A robot's rubber track, 90 mm wide, needs rollers at the ends of its ground run and under its upper run. One design serves all of these places, eight in a robot and 480 a year.

- The track touches the roller at a radius of 38. A row of horns, 16 wide and 22 high, runs along the middle of its inner face, and the roller must guide it.
- The axle stands still. It has 15 mm seats for 6002 bearings (15 × 32 × 9), from 16 to 25 on either side of the roller's middle, and a 19 mm collar between them.
- Side plates stand at least 60 apart.
- Load: up to 5 kN in a bump, over both treads.
- Grit, mud and water.

The horns shape this roller. A groove 20 mm wide leaves them 2 mm on each side, and it runs down to a diameter of 30 mm, 1 mm below their tips. That leaves two treads of 76 mm diameter on a thin core.

The core is only 3.5 mm thick over its 23 mm bore, and that is enough because it carries little. Each tread has its own bearing almost straight beneath it: the tread's middle lies 19 mm from the centre and the bearing's 20.5. The 5 kN splits into 2.5 kN a bearing and hardly bends the core.

I turn it from 6061-T6 bar and hard anodise it against grit, with the 31.98 mm bearing seats masked. It is 56 mm wide, so it clears the plates by 2 mm a side. Eight drilled holes of 11 mm save about 60 g.

The part in CadQuery (millimetres):

```python
"""Small roller."""

import cadquery as cq

ROLLER_BORE = 31.98


def roller_rows(radius, width, seat, groove_w, groove_d):
    """Two treads with a groove for the horns between them, and a 6002 bearing in each face."""
    bore = ROLLER_BORE / 2
    half = [
        (groove_d / 2, groove_w / 2),
        (radius, groove_w / 2),
        (radius, width / 2 - 1.5),
        (radius - 1.5, width / 2),
        (radius - 5, width / 2),
        (radius - 6.5, seat + 9),
        (bore + 0.5, seat + 9),
        (bore, seat + 8.5),
        (bore, seat),
        (11.5, seat),
    ]
    return half + [(r, -z) for r, z in half[::-1]]


HORN = (22, 6, 22)
HORN_W = 16
SMALL_R = 38
ROLLER_W = 56
ROLLER_SEAT = 16
SMALL_ROLLER = roller_rows(SMALL_R, ROLLER_W, ROLLER_SEAT, HORN_W + 4, 2 * (SMALL_R - HORN[2] - 1))

result = (
    cq.Workplane("XZ")
    .polyline(SMALL_ROLLER)
    .close()
    .revolve(360, (0, 0), (0, 1))
    .faces(">Z")
    .workplane(origin=(0, 0, 0))
    .polarArray(50 / 2, 0, 360, 8)
    .hole(11)
)
```
